- Two greased cable conduits, each 26 mm in diameter, roll and slide round a robot's base as it turns ±170°. This part keeps them off the cast iron.
- Datum: the turning axis. The conduits' centre lines run at radii 106 and 140 mm.
- The part lies on flat ring surfaces, one below the conduits and one above. Both are flat from radius 93 to 153 mm, but in the upper one a core opening 44 mm wide runs across the way of both conduits, behind the middle of one place.
- Holes for M6 screws lie at radius 123 mm, in pairs 80° apart. Neighbouring pairs repeat every 90°.
- Each screw but one, which holds a conduit clamp, has an 18 mm washer, 1.6 mm thick, and a button head 10.5 mm across and 3.3 mm high.
- Three places below and two above need covering: 5,000 pieces a year.
- Load: the weight and spring of the conduits only.

Polypropylene slides well under a greased conduit and isn't attacked by the grease. At 5,000 a year a steel-rule die cuts the whole outline and both holes in one stroke, so the part stays flat: 2 mm sheet, no folds.

One shape serves all five places. It is a ring sector of 88°, so with places every 90° a gap of 2° remains between neighbours. From radius 96 to 152 mm it lies under both conduits' lines of contact and stays on the flat of either ring, except at one upper place, where it bridges the 44 mm opening. As a strip 56 mm wide and 2 mm thick, with a modulus of about 1,300 MPa, it gives some 0.4 mm there for each 10 N that a conduit presses, and still keeps the conduits off the opening's edges.

The two 6.6 mm holes sit at radius 123, midway between the conduits. There the round flanks leave about 0.9 mm beside the washers, so nothing rubs on them while the conduits keep their radii. The corners have a 5 mm radius.

CAD program (CadQuery, mm):

```python
"""Slide sheet."""

import math
import cadquery as cq

CLEARANCE = {3: 3.4, 4: 4.5, 5: 5.5, 6: 6.6, 8: 9, 10: 11}
LANES = (106, 140)
SLIDE = (96, 152, 88)
SLIDE_SHEET = 2
SLIDE_SCREWS = 80


def polar(radius, angle):
    return (radius * math.cos(math.radians(angle)), radius * math.sin(math.radians(angle)))


def slide_holes(angles):
    return [polar(sum(LANES) / 2, a + way * SLIDE_SCREWS / 2) for a in angles for way in (1, -1)]


def sector(inner, outer, half, radius, thickness):
    """A part of a ring, with round corners."""
    return (
        cq.Workplane("XY")
        .moveTo(*polar(outer, -half))
        .threePointArc((outer, 0), polar(outer, half))
        .lineTo(*polar(inner, half))
        .threePointArc((inner, 0), polar(inner, -half))
        .close()
        .extrude(thickness)
        .edges("|Z")
        .fillet(radius)
    )


result = (
    sector(*SLIDE[:2], SLIDE[2] / 2, 5, SLIDE_SHEET)
    .faces(">Z")
    .workplane(origin=(0, 0, 0))
    .pushPoints(slide_holes([0]))
    .hole(CLEARANCE[6])
)
```
